- Connects a rotary drive to the solar panel on a lunar rover's roof and swings it through 90°.
- Datum: the drive's axis and output face; x runs along the panel, y square to it.
- The output has a 48.96 mm centring collar, 3 mm high, and twelve M5 threads on a 72 mm circle, the first 15° from x. Its face is 97 mm across.
- The panel's upper face lies at y −45 and begins at x 95. M8 screws come up through it at x 130, 240 and 350, on a line 7.5 mm from the output face.
- Drive torque: 137 N m rated, 372 N m at a stall.
- Vacuum, −170 to +120 °C.
- Two a year.

At a stall the arm alone takes 372 N m, so its shape follows the moment: deep at the drive and tapering to 22 mm at its tip. It is milled from 15 mm 7075-T6 plate, which puts the panel screws in the middle of its thickness.

The round end has a 50.5 mm radius and covers the drive's face. A 49 mm bore centres it on the collar, and twelve 5.5 mm holes pass the M5 screws.

The straight lower edge lies on the panel and has three M8 threads, 21 mm deep. The outer two are 220 mm apart, so each carries 372 / 0.22 = 1.7 kN.

The weakest section is at the middle hole. There the arm is 48 mm deep, and the half of the stall moment that remains gives about 57 MPa, a small part of what 7075-T6 bears.

CAD program (build123d, mm):

```python
"""Driven panel arm."""

from types import SimpleNamespace as Sizes
from build123d import *

Y = Vector(0, 1, 0)
Z = Vector(0, 0, 1)
DOWN = (Align.CENTER, Align.CENTER, Align.MAX)
PITCH = {3: 0.5, 4: 0.7, 5: 0.8, 6: 1, 8: 1.25, 10: 1.5, 12: 1.75, 16: 2, 20: 2.5}
CLEAR = {3: 3.4, 4: 4.5, 5: 5.5, 6: 6.6, 8: 9, 10: 11, 12: 13.5}


def seat(at, out):
    """Where a screw's head bears: z points out of the work."""
    return Plane(at, z_dir=out).location


def circle_of(diameter, count, z, start=0, flip=False):
    """Seats on a bolt circle."""
    return [Rot(0, 0, start + 360 * k / count) * Pos(diameter / 2, 0, z) * Rot(180 * flip, 0, 0) for k in range(count)]


LINK_T = 15
OUT_SCREWS = 12
WEB = 12
PORT_Z = 9
BOARD_GAP = 10
JOINT_TAIL = Sizes(cover=95, brake=84, disc=46, brake_l=18, pcd=60, m=3, length=60, floor=6, lead_room=8)  # 24 mm over the board for its plugs and their wires


def drive_size(screws=12, extra=0, tail=JOINT_TAIL, **given):
    """A drive's sizes, with the levels of its stator, web, brake and cover."""
    s = Sizes(screws=screws, extra=extra, tail=tail, **given)
    s.stack_z = s.low - 6 - s.stack
    s.heel_z = s.low - s.in_screw + {3: 4, 4: 5, 5: 7}[s.in_m]  # where the rotor shaft's screws bear
    s.web_z = min(s.stack_z - s.wind - 1.5, s.heel_z - s.in_m - tail.lead_room)
    s.back_z = s.web_z - WEB
    s.brake_z = s.back_z - tail.brake_l
    s.board_z = s.brake_z - BOARD_GAP
    s.end_z = s.back_z - tail.length
    s.port_z = s.end_z + tail.floor + PORT_Z
    s.thread_l = s.screw - s.ft - LINK_T - extra + 4 * PITCH[s.m] + 1
    return s


MEDIUM = drive_size(name="Medium", ratio=160, rated=137, peak=372, od=147, ft=11, pcd=132, m=5, screw=35, pilot=115, body=115, depth=32.5, out_z=25, low=-39.5, bore=36, collar=49,
                    out_d=97, out_pcd=72, out_m=5, in_d=54, in_pcd=45, in_m=4, in_screw=30, motor=100, stack=15, wind=6, gap_d=76, rotor=62, rim=2.5)
SOLAR_DROP = 45
SOLAR_PANEL = [(95, 800), (355, 1000), (1100, 1000), (1180, 925)]
SOLAR_ARM_L = 370
SOLAR_ARM_SCREWS = (130, 240, 350)


def output_seats(s, z):
    return circle_of(s.out_pcd, OUT_SCREWS, z, 180 / OUT_SCREWS)


class Bow(Vector):
    """A point that an outline passes in an arc."""


def outline(points):
    """The flat face inside these points."""
    ring, edges, k = [p if isinstance(p, Vector) else Vector(p) for p in (*points, points[0])], [], 0
    while k < len(points):
        step = 2 if isinstance(ring[k + 1], Bow) else 1
        edges.append(Edge.make_three_point_arc(*ring[k:k + 3]) if step == 2 else Edge.make_line(*ring[k:k + 2]))
        k += step
    return Face(Wire(edges))


def plate(points, thickness, way=Z):
    """Adds a flat piece of that outline."""
    extrude(outline(points), amount=thickness, dir=way)


def drill(seats, d, depth=14):
    """Cuts a hole under each seat."""
    with Locations(*seats):
        Cylinder(d / 2, depth, align=DOWN, mode=Mode.SUBTRACT)


def output_holes(s, top=LINK_T):
    drill([Pos(0, 0, top)], s.collar, top)
    drill(output_seats(s, top), CLEAR[s.out_m], top)


driven = True

r, start = MEDIUM.out_d / 2 + 2, SOLAR_PANEL[0][0]
around = [Vector(r, 0).rotate(Axis.Z, a) for a in (80, 180, 275)]
with BuildPart() as arm:
    plate([(start - 10, -SOLAR_DROP), (SOLAR_ARM_L, -SOLAR_DROP), (SOLAR_ARM_L, 22 - SOLAR_DROP), around[0], Bow(*around[1]), around[2]], LINK_T)
    output_holes(MEDIUM) if driven else drill([Pos(0, 0, LINK_T)], 12, LINK_T)
    drill([seat((x, -SOLAR_DROP, LINK_T / 2), -Y) for x in SOLAR_ARM_SCREWS], 8, 21)

result = arm.part
```
